- Main housing of a hand-cranked meat grinder: takes 25 mm meat cubes from above, guides the auger, stands on a table and grips its edge.
- Datum: barrel axis; x runs back from the plate's front face, z up.
- Plate: 53 mm across, x 0 to 4, able to move back 1 mm; notch at the bottom, 5 mm wide, floor at radius 22.5. Knife: 44.5 mm across, to x 10.
- Ring nut: right-hand trapezoidal thread 60 × 4, 1.5 mm deep, engaged from x 4.5 to 11.4.
- Auger radius: 16.7 mm at x 10, 15.1 at x 87.
- Bush: 22.1 mm sleeve pressed in from inside, x 89 to 104.5; flange 30 mm.
- M8 clamp screw: vertical at x 58.5, thread top at z −122, 1200 N.
- Two slip-on pads fit feet 3.4 mm thick, about 16.5 mm wide, reaching 35.5 mm sideways, soles at z −80.
- Table: top at z −82, up to 32 mm thick, edge at x 76.8.
- Rocking moment 18 N m. Meat, hot water. 50,000 a year.

Hopper, barrel and clamp frame are one casting, so no joint carries the rocking moment or traps juice. At this volume it is pressure die cast in A380, parted in the plane of the frame, with slides for bore, hopper, arch and boss. A380 has too much copper for food contact, so a low-copper alloy must replace it before sale.

The barrel wall is 2.7 mm. Six ribs, 2 mm high, stop the meat circling and leave the auger 0.5 mm. They run along the bore, which narrows to the back so that its core draws. The plate's recess ends at x 5, which leaves the 1 mm of travel, and a key about 4.6 mm wide fills the notch.

The frame is a 6 mm web between flanges 17 and 10 mm wide. At 1200 N its back sees 49 MPa; the inside corners, at an estimated 143 MPa, are the weak spot. An arch carries both feet, and a cross rib ties them to the barrel. The bush's seat is reamed to 22 mm and the lug tapped.

The part in CadQuery (millimetres):

```python
"""Body."""

import cadquery as cq
from math import cos, radians, sin, tan

AXIS_HEIGHT = 170
DRAFT = 1.5
BLEND = 0.8
PLATE_T, THIN_PLATE_T = 4, 3  # its own thickness, and that of the thinnest spare
KNIFE_T = 6
WEAR = 1  # travel left to the plate for wear of the cutters
THREAD_D, THREAD_PITCH, THREAD_DEPTH = 60, 4, 1.5  # coarse trapezoid thread for the ring nut, cast on the mouth
THREAD_CREST = 1
THREAD_FLANK = 30
PILOT_D, PILOT_L, THREAD_END, FLARE_END = 56.8, 1, 13, 19  # a plain pilot leads the ring nut on
RECESS_D, CHAMBER_D, KEY_W, KEY_R = 53.3, 47, 4.6, 23  # takes a notched 53 plate; the key stays clear of the knife
BARREL_R, BARREL_TAPER, BARREL_END = 21.7, 1.2, 93
WALL, BACK_WALL_X, BOSS_BORE = 2.7, 89, 22
BOSS_D, BOSS_END = 29, 104.5
RIBS, RIB_H, RIB_W = 6, 2, (2.5, 4)  # they run up to the knife; width there and at the back
BADGE_X, BADGE_D, BADGE_H = 35.5, 18.5, 0.7
FIN_DEPTH = 17.5
HOPPER_X = 69.5
HOPPER = [(0, 19.5, 19.5), (9, 20.5, 22.5), (18, 21, 25), (27, 22, 28), (36, 24, 33), (46, 28.5, 43)]
THROAT = [(0, 16, 13), (9, 17.5, 18), (18, 18, 22), (27, 19.5, 25), (36, 21, 29.5), (48, 28, 43)]  # inside
RIM, RIM_Z, RIM_T = (29.5, 44.5), 47.5, 2.6
CLAMP_X = 58.5
WEB_T = 6
FLANGE_T, NECK_X = 3, 54.5
INNER_W, INNER_R = 17, 8.5
INNER_PATH = [(CLAMP_X + 4, -58.5), (78.3, -58.5), (78.3, -123.5), (CLAMP_X + 4, -123.5)]
OUTER_W, OUTER_RADII = 10, [14, 14, 20, 30]
OUTER_PATH = [(82, -19.5), (73.3, -28), (73.3, -42), (95, -63.5), (95, -136), (CLAMP_X + 4, -136)]
CROSS_RIB = [(12.5, -15), (11, -28), (12.5, -41), (20, -48.5), (28, -57), (32.5, -66), (34.5, -78)]  # (y, z) along its edge
CROSS_RIB_SECTIONS = [(-2.2, 0.1), (-1, 1), (1, 1), (4.3, 0.65), (4.8, 0.1)]  # x from the clamp's axis, and share of the width
ARCH_R, ARCH_T, ARCH_L, ARCH_Z = 19.5, 2.5, 17.4, -75
FOOT_REACH = 35.5
FOOT_T, SOLE_Z = 3.4, -80
LUG_D, LUG_TOP, LUG_H = 19, -122, 16
LUG_LEAD_D, LUG_LEAD = 9, 4
FLIGHT_GAP = 0.5
RING_ANGLE = 7
CLAMP_D = 8
RISE = tan(radians(DRAFT))
MOUTH_X = PLATE_T - THIN_PLATE_T + WEAR / 2  # the ring nut reaches the thinnest plate before it meets the mouth
NOSE_X = PLATE_T + KNIFE_T
FLANK = tan(radians(THREAD_FLANK))


def barrel_r(x):
    return BARREL_R - (x - FLARE_END) * tan(radians(BARREL_TAPER))


def sole_z(y):
    return SOLE_Z + (y - ARCH_R + ARCH_T) * tan(radians(1))


def flight_r(x):
    return barrel_r(x) - WALL - RIB_H - FLIGHT_GAP


def turned(points):
    """A solid of revolution about X from (x, r) points."""
    return cq.Workplane("XZ").polyline(points).close().revolve(360, (0, 0, 0), (1, 0, 0))


def drafted(profile, height, taper, both=False):
    """A prism on a closed profile, lofted to the profile's offset at the far end, or at both ends."""
    near = profile.val()
    far = near.offset2D(-height * tan(radians(taper)), "intersection")[0]
    solids = [
        cq.Solid.makeLoft([near, far.moved(cq.Location(profile.plane.zDir * reach))])
        for reach in ((height, -height) if both else (height,))
    ]
    return cq.Workplane("XY").newObject(solids).combine()


def blended(body, part, radius):
    """The body with the part added and the edges where they meet filleted."""
    joined = body.union(part)
    old = body.edges().vals() + part.edges().vals()
    seams = cq.Compound.makeCompound(joined.edges().vals()).cut(*old)
    return joined.newObject(seams.Edges()).fillet(radius)


def thread_groove(root_r, width, depth):
    """One turn of a right-hand groove about Z, so wide at its root; it opens outward."""
    mouth = width / 2 + depth * FLANK
    helix = cq.Workplane(obj=cq.Wire.makeHelix(THREAD_PITCH, THREAD_PITCH, root_r))
    return (
        cq.Workplane("XZ")
        .polyline([(root_r, -width / 2), (root_r + depth, -mouth), (root_r + depth, mouth), (root_r, width / 2)])
        .close()
        .sweep(helix, isFrenet=True)
    )


def funnel(rows):
    wires = [
        cq.Wire.makeEllipse(length, width, cq.Vector(HOPPER_X, 0, z), cq.Vector(0, 0, 1), cq.Vector(1, 0, 0))
        for z, length, width in rows
    ]
    return cq.Workplane(obj=cq.Solid.makeLoft(wires))


def rounded(sketch, points, radii):
    """Draws on from the first point through the others, with rounded corners."""
    for before, corner, after, radius in zip(points, points[1:], points[2:], radii):
        corner = cq.Vector(*corner)
        back = (cq.Vector(*before) - corner).normalized()
        ahead = (cq.Vector(*after) - corner).normalized()
        setback = radius / tan(back.getAngle(ahead) / 2)
        start, end = corner + back * setback, corner + ahead * setback
        sketch = sketch.lineTo(start.x, start.y).tangentArcPoint((end.x, end.y), relative=False)
    return sketch.lineTo(*points[-1])


def flange(path, radii, width):
    """A bead along an edge of the frame, drafted both ways from the parting."""
    outline = rounded(cq.Workplane("XZ").moveTo(*path[0]), path, radii).offset2D(FLANGE_T / 2)
    return drafted(outline, width / 2, DRAFT, both=True).edges("<Y or >Y").fillet(FLANGE_T / 3)


def c_frame():
    """A web between two flanges, and a fin under the rear boss."""
    top, crown = OUTER_PATH[0][1], ARCH_Z + ARCH_R
    inner_radii = [INNER_R, INNER_R]
    inner = flange(INNER_PATH, inner_radii, INNER_W)
    outer = flange(OUTER_PATH, OUTER_RADII, OUTER_W)
    flanges = cq.Workplane("XY").newObject([inner.val(), outer.val()])
    frame = blended(cq.Workplane("XY").box(3 * BOSS_END, WEB_T, 2 * AXIS_HEIGHT), flanges, BLEND)

    outline = (
        cq.Workplane("XZ")
        .moveTo(NECK_X - 4, top)
        .radiusArc((NECK_X, top - 6), 6.5)
        .lineTo(NECK_X, crown + 6)
        .tangentArcPoint((NECK_X - 4, crown - 1), relative=False)
        .lineTo(*INNER_PATH[0])
    )
    outline = rounded(outline, INNER_PATH, inner_radii).lineTo(*OUTER_PATH[-1])
    outline = rounded(outline, OUTER_PATH[::-1], OUTER_RADII[::-1]).close()
    fin = (
        cq.Workplane("XZ")
        .moveTo(BARREL_END - 3, -FIN_DEPTH)
        .rect(BOSS_END - BARREL_END + 1.5, FIN_DEPTH - BOSS_D / 2 + 1, centered=False)
    )
    depth = WEB_T / 2 + BLEND + 0.2
    web = drafted(outline, depth, 2 * DRAFT, both=True).union(drafted(fin, depth, 2 * DRAFT, both=True))
    return frame.intersect(web).union(flanges)


def foot_plan():
    """Arch and feet from above, about the clamp's axis."""
    toe_r = ARCH_L / 2 - 0.7
    x = toe_r * cos(radians(DRAFT))
    y = FOOT_REACH - toe_r + toe_r * sin(radians(DRAFT))
    return (
        cq.Workplane("XY", origin=(CLAMP_X, 0, 0))
        .moveTo(ARCH_L / 2, 0)
        .lineTo(x, y)
        .threePointArc((0, FOOT_REACH), (-x, y))
        .lineTo(-ARCH_L / 2, 0)
        .lineTo(-x, -y)
        .threePointArc((0, -FOOT_REACH), (x, -y))
        .close()
    )


def bore_room():
    """Plate recess with its key, knife chamber and ribbed bore."""
    floor, back_r = PLATE_T + WEAR, barrel_r(BACK_WALL_X) - WALL
    room = turned([(NOSE_X, 0), (NOSE_X, barrel_r(NOSE_X) - WALL), (BACK_WALL_X - 1, back_r), (BACK_WALL_X, back_r - 1), (BACK_WALL_X, 0)])
    room = room.union(turned([(0, 0), (0, RECESS_D / 2 + floor * RISE), (floor, RECESS_D / 2), (floor, CHAMBER_D / 2), (NOSE_X + 0.5, CHAMBER_D / 2 - 0.2), (FLARE_END, flight_r(FLARE_END) - 1), (FLARE_END, 0)]))
    sections = []
    for x, width in zip((NOSE_X, BACK_WALL_X + 1), RIB_W):
        crest = flight_r(x) + FLIGHT_GAP
        points = [(crest, -width / 2), (crest + 7, -width / 2 - 1.5), (crest + 7, width / 2 + 1.5), (crest, width / 2)]
        sections.append(cq.Wire.makePolygon([cq.Vector(x, y, z) for y, z in points], close=True))
    rib = cq.Workplane(obj=cq.Solid.makeLoft(sections))
    ribs = [rib.rotate((0, 0, 0), (1, 0, 0), 360 * k / RIBS).val() for k in range(RIBS)]
    room = room.cut(cq.Workplane("XY").newObject(ribs))
    key = cq.Workplane("ZY", origin=(FLARE_END - 4, 0, -KEY_R - 5)).slot2D(10, KEY_W + 0.6)
    return room.cut(drafted(key, FLARE_END, DRAFT))


def arch_room():
    """The tunnel under the arch, which widens to the front."""
    r, drop = ARCH_R - ARCH_T, ARCH_Z - SOLE_Z + 1
    outline = (
        cq.Workplane("ZY", origin=(CLAMP_X + ARCH_L / 2 + 0.3, 0, ARCH_Z))
        .moveTo(0, -r)
        .threePointArc((r, 0), (0, r))
        .lineTo(-drop, r)
        .lineTo(-drop, -r)
        .close()
    )
    return drafted(outline, ARCH_L + 2, -DRAFT)


def body_outside():
    """The body before its hollows are taken out."""
    # barrel with threaded mouth and rear boss
    body = turned([(MOUTH_X, 0), (MOUTH_X, PILOT_D / 2), (MOUTH_X + PILOT_L, PILOT_D / 2), (MOUTH_X + PILOT_L + THREAD_DEPTH, THREAD_D / 2), (THREAD_END, THREAD_D / 2), (THREAD_END + 1.5, THREAD_D / 2 - 3),
                   (FLARE_END, BARREL_R), (BARREL_END - 0.8, barrel_r(BARREL_END)), (BARREL_END, BOSS_D / 2), (BOSS_END - 0.8, BOSS_D / 2 - 0.2), (BOSS_END, BOSS_BORE / 2 - 1), (BOSS_END, 0)])
    for x, r in ((FLARE_END, 3), (BARREL_END - 0.8, 2.5), (BARREL_END, 1), (BOSS_END - 0.8, 1)):
        body = body.edges("%CIRCLE").filter(lambda e: abs(e.Center().x - x) < 0.01).fillet(r)

    # hopper and its rim
    body = blended(body, funnel(HOPPER), 2)
    rim = (
        cq.Workplane("XY", origin=(HOPPER_X, 0, RIM_Z))
        .ellipse(*RIM)
        .extrude(-RIM_T)
        .edges("%ELLIPSE")
        .fillet(RIM_T / 2 - 0.2)
    )
    body = blended(body, rim, 1)

    # plain round pad
    badge = (
        cq.Workplane("XZ", origin=(BADGE_X, 4 - BARREL_R, 0))
        .circle(BADGE_D / 2 + 0.3)
        .extrude(6, taper=5)
        .intersect(turned([(0, 0), (0, barrel_r(0) + BADGE_H), (BARREL_END, barrel_r(BARREL_END) + BADGE_H), (BARREL_END, 0)]))
    )
    body = blended(body, badge, 0.5)
    body = body.union(c_frame())

    # arch and feet
    reach = FOOT_REACH + 1
    arch = (
        cq.Workplane("YZ")
        .moveTo(-ARCH_R, ARCH_Z)
        .threePointArc((0, ARCH_Z + ARCH_R), (ARCH_R, ARCH_Z))
        .lineTo(ARCH_R, SOLE_Z + FOOT_T)
        .lineTo(reach, SOLE_Z + FOOT_T - 0.4)
        .lineTo(reach, sole_z(reach))
        .lineTo(0, sole_z(0))
        .lineTo(-reach, sole_z(reach))
        .lineTo(-reach, SOLE_Z + FOOT_T - 0.4)
        .lineTo(-ARCH_R, SOLE_Z + FOOT_T)
        .close()
        .extrude(2 * CLAMP_X)
        .intersect(foot_plan().extrude(SOLE_Z - 2))
    )
    body = body.union(arch)

    # cross rib from the barrel to both feet, which thickens toward the web
    sections = []
    for x, spread in CROSS_RIB_SECTIONS:
        neck = [(y * spread, z) for y, z in CROSS_RIB]
        other = [(-y, z) for y, z in reversed(neck)]
        section = cq.Workplane("YZ", origin=(CLAMP_X + x, 0, 0)).spline(neck).lineTo(*other[0]).spline(other).close()
        sections.append(section.val())
    rib = cq.Workplane(obj=cq.Solid.makeLoft(sections, True))
    body = blended(body, rib, BLEND)

    # lug of the clamp screw
    block = cq.Workplane("XZ", origin=(CLAMP_X, 0, LUG_TOP - LUG_H)).rect(2 * LUG_D, 2 * LUG_H)
    lug = (
        cq.Workplane("XY", origin=(CLAMP_X, 0, LUG_TOP - LUG_H))
        .circle(LUG_D / 2)
        .extrude(LUG_H + 1)
        .edges("<Z")
        .fillet(1)
        .intersect(drafted(block, LUG_D, DRAFT, both=True))
    )
    body = body.union(lug)

    # thread of the mouth
    root_w = THREAD_PITCH - THREAD_CREST - 2 * THREAD_DEPTH * FLANK
    turn = thread_groove(THREAD_D / 2 - THREAD_DEPTH, root_w, THREAD_DEPTH + 0.3).val()
    mouth = cq.Location((0, 0, 0), (0, 1, 0), 90) * cq.Location((0, 0, 0), (0, 0, 1), -RING_ANGLE)
    for k in range(THREAD_END // THREAD_PITCH + 1):
        body = body.cut(cq.Workplane(obj=turn.moved(mouth * cq.Location((0, 0, k * THREAD_PITCH)))))
    return body


hollows = cq.Workplane("XY").newObject([bore_room().val(), funnel(THROAT).val(), arch_room().val()])
body = body_outside().cut(hollows)
body = body.cut(cq.Workplane("YZ", origin=(BACK_WALL_X - 1, 0, 0)).circle(BOSS_BORE / 2).extrude(BOSS_END))
body = body.cut(cq.Workplane("XY", origin=(CLAMP_X, 0, LUG_TOP - LUG_H)).circle(CLAMP_D / 2).extrude(LUG_H + 1))
body = body.cut(cq.Workplane(obj=cq.Solid.makeCone(LUG_LEAD_D / 2 + 0.2, LUG_LEAD_D / 2, LUG_LEAD, cq.Vector(CLAMP_X, 0, LUG_TOP - LUG_H))))

result = cq.Workplane(obj=body.val().fix())
```
